- Carries heat from a stove into the hollow lower roller of a fluting machine.
- Datum: the closed end of the roller's bore.
- Bore: 17 mm across, open at the other end, 184.6 mm away. The closed end is a stud fixed in the frame, and the roller has 0.6 mm of end play each way, so this distance varies from 184 to 185.2 mm. The flutes that need the heat end 142 mm from the datum.
- The roller is about 0.69 kg of brass and should reach roughly 150 °C. The stove brings iron to about 500 °C.
- It is put in and taken out hot, many times a day, with flat tongs or a wire hook. It must not stick out of the turning roller by more than 1 mm.
- 3,000 a year.

Mild steel bar is cheap, and it stands the stove. The slug is 16 mm across, so 1 mm of play remains in the bore for scale and for about 0.1 mm of growth when hot.

The full-round body is 144 mm long and ends just past the flutes. It weighs about 0.23 kg. From 500 °C it settles with the roller at (115 × 500 + 262 × 20) / 377 = 166 °C, before losses, so the warm-up still needs a test.

The remaining 39 mm is milled to a tongue 3 mm thick, so the whole slug is 183 mm long. Cold, it ends 1.6 mm inside the bore's mouth when the roller is midway in its end play; at 500 °C the slug is about 1.2 mm longer and still ends 0.4 mm inside. With a cold roller pushed fully towards the closed end, it stands out by 0.2 mm until it cools. A slug of 184 mm would stand out there by 1.2 mm, which is 0.2 mm over the limit. The tongue leaves 7 mm on each side for the jaws of the tongs. A 7 mm eye near its end takes a hook. The nose has a 2 mm chamfer to find the bore.

CAD program (OpenSCAD, mm):

```openscad
// Lower slug.

$fn = 96;

FLUTE_END = 73;
LOWER_ENDS = [-FLUTE_END, 116];
STUD_L = 5;
HOT_ROOM = 1;  // the slug grows by about 1.2 when hot
SLUG_D = 16;
SLUG_BODY = 144;
SLUG_NOSE = 2;
TONGUE_T = 3;
HOOK_D = 7;
HOOK_AT = 6;
eps = 0.01;

function slug_length(left, right) = right - left - STUD_L - HOT_ROOM;

length = slug_length(LOWER_ENDS[0], LOWER_ENDS[1]);

module slug() {
    rotate_extrude()
        polygon([
            [0, 0],
            [SLUG_D / 2 - SLUG_NOSE, 0],
            [SLUG_D / 2, SLUG_NOSE],
            [SLUG_D / 2, length],
            [0, length]
        ]);
}

// flats either side of the tongue
flat_y = (TONGUE_T + SLUG_D) / 2;

module flats() {
    for (y = [flat_y, -flat_y])
        translate([0, y, SLUG_BODY])
            linear_extrude(length - SLUG_BODY + eps)
                square([2 * SLUG_D, SLUG_D], center = true);
}

// hook hole through the tongue
module hook_hole() {
    translate([0, 0, length - HOOK_AT])
        rotate([90, 0, 0])
            cylinder(d = HOOK_D, h = 2 * SLUG_D, center = true);
}

difference() {
    slug();
    flats();
    hook_hole();
}
```
